When a contactor opens, its steel armature swings back and must be caught 18 mm in front of the yoke's web. Each opening brings about 2 J, up to 300 times an hour, for a million openings.

Use the web's front face and centre line as datum. The web is 130 mm wide. A steel packing 3 mm thick, with the same outline and holes as the part, lies between it and the web. The armature is a flat plate, 86 mm wide and centred, and arrives parallel to the web. The web has two M6 threads, 52 mm to each side of the centre line, for pan-head screws with 12 mm heads. The heads must stay clear of the armature. Steel on steel would be loud here and would peen. Quantity: 1,000 a year.

The packing takes 3 of the 18 mm, so this block is 15 mm thick. Phenolic laminate suits the blows: it is tough, softer than the armature and not magnetic, so the armature neither peens nor sticks.

The block is 124 mm long, just inside the web's width, and 22 mm high. The armature lands on 86 × 22 mm, about 1,900 mm², which spreads the blow.

Two plain 6.6 mm holes at ±52 mm take the screws. Their heads reach in to 46 mm from the centre line and the armature ends at 43 mm, so 3 mm stays free on each side and the heads need no counterbore. Outside each hole 6.7 mm of laminate remains.

A plain block can be sawn from bar and drilled, without a mould.

The model, in build123d:

```python
"""Back stop, lying on its back: z = 0 is its face on the packing, 3 mm in front of the web.
z points to the armature, and y runs across the web from its centre line."""

from math import cos, radians, sin
from build123d import *

def polar(point, length, angle):
    return (point[0] + length * cos(radians(angle)), point[1] + length * sin(radians(angle)))


def place(x, z, angle=0, y=0):
    """A frame in the side view, its x axis raised by angle."""
    return Location((x, y, z), (0, -angle, 0))


def spot(frame, x, z):
    """A point of a frame, in its parent's side view."""
    point = (frame * Pos(x, 0, z)).position
    return (point.X, point.Z)


UP = (Align.CENTER, Align.CENTER, Align.MIN)
CLEAR = {3: 3.4, 5: 5.5, 6: 6.6, 8: 9, 10: 11, 16: 17.5}  # ISO 273 clearance holes
PLATE = 10
CORE_L = 158
POLE_T = 8
SHIM_T = 0.2  # a brass shim, clamped between core and pole face, is the magnet's residual gap
POLE_Z = -PLATE - CORE_L - SHIM_T - POLE_T
SWING = 15
EDGE_R = 1
PRISM_T = 5
SEAT_R, SEAT_ANGLE = 3, 15  # the edge bears this far round the seat, in the line of its load
PIVOT = (PRISM_T - EDGE_R, POLE_Z + SEAT_R - (SEAT_R - EDGE_R) * cos(radians(SEAT_ANGLE)))


def swung(angle):
    """The armature's frame in the yoke's, so many degrees toward closed."""
    return place(*PIVOT, -angle) * place(*polar((0, 0), SEAT_R - EDGE_R, 90 + SWING + SEAT_ANGLE))


UPRIGHT_X = 15
STOP_H = 22
STOP_W = 124
STOP_SCREW_Y = 52
PACKING_T = 3
STOP_T = round(spot(swung(0), UPRIGHT_X, 0)[0] - PACKING_T, 2)
t = STOP_T

with BuildPart() as block:
    Box(STOP_H, STOP_W, t, align=UP)
    with GridLocations(0, 2 * STOP_SCREW_Y, 1, 2):
        Hole(CLEAR[6] / 2)

result = block.part
```
